Please design the pivot on which a cargo drone's arm folds up for transport. Four interleaved lugs, two from each half of the joint, sit side by side on it. Together they are 47.8 mm wide, each is 11.8 mm thick, and their eyes are reamed to 12 H7 and hard anodised.

In flight the joint is locked open and the pivot carries 13.9 kN across its axis at peak thrust. On the ground the arm swings through 110° by hand, several times a day, in dust and rain. It must swing freely however firmly the pivot is secured, and the pivot must not work its way out through vibration. Both ends can be reached with hand tools. We use 320 a year.

A hard anodised eye would wear a soft pin, and the joint lives outdoors, so this is stainless 420, turned, hardened and ground on its shank.

The shank is 11.96 mm in diameter, a close running fit in the 12 H7 eyes. With the load shared by two lugs a side, the worst plane carries about 7 kN, or 62 MPa in shear.

An 18 mm head stops one end, and an M8 thread for a lock nut the other. The shank is 48.1 mm long, 0.3 mm more than the lugs. The nut's washer therefore seats on the shank's shoulder and can't pinch the joint.

Grinding needs a run-out under the head, and threading one behind the thread. Both are round grooves of 1 mm radius, since sharp corners could crack in the quench. A 2 mm slot in the head, also round at its floor, holds the pin while the nut is run on.

The part in build123d (millimetres):

```python
"""Hinge pin."""

from functools import cache
from build123d import *

LEAD_IN = 0.5
PIN_D = 12
PIN_PLAY = 0.04
LUG_T = 12
LUG_PLAY = 0.1
LUG_Y = 2 * LUG_T - LUG_PLAY
PIN_HEAD, PIN_THREAD_L, PIN_ROOT, PIN_RELIEF, PIN_SLOT = (18, 5), 14, 6.2, 2, (2, 2.5)
PIN_L = 2 * LUG_Y + 0.3


@cache
def make_hinge_pin():
    """Its shank stands proud of the lugs, so that the nut doesn't pinch them; reliefs and slot are round, for the quench."""
    shank, head, high, tip, r = (PIN_D - PIN_PLAY) / 2, PIN_HEAD[0] / 2, PIN_HEAD[1], -PIN_L - PIN_THREAD_L, PIN_RELIEF / 2
    with BuildPart() as pin:
        with BuildSketch(Plane.XZ):
            Polygon((0, high), (0, tip), (3, tip), (4, tip + 1), (4, -PIN_L),  # M8
                    (shank - LEAD_IN, -PIN_L), (shank, LEAD_IN - PIN_L), (shank, 0), (head, 0), (head, high - 1), (head - 1, high), align=None)
            with Locations((shank, -r), (PIN_ROOT / 2 + r, -PIN_L - r)):
                Circle(r, mode=Mode.SUBTRACT)
        revolve(axis=Axis.Z)
        with BuildSketch(Plane.YZ), Locations((0, high)):
            SlotOverall(2 * PIN_SLOT[1], PIN_SLOT[0], rotation=90)  # holds it while the nut is run on
        extrude(amount=head, both=True, mode=Mode.SUBTRACT)
    return pin.part


result = make_hinge_pin()
```
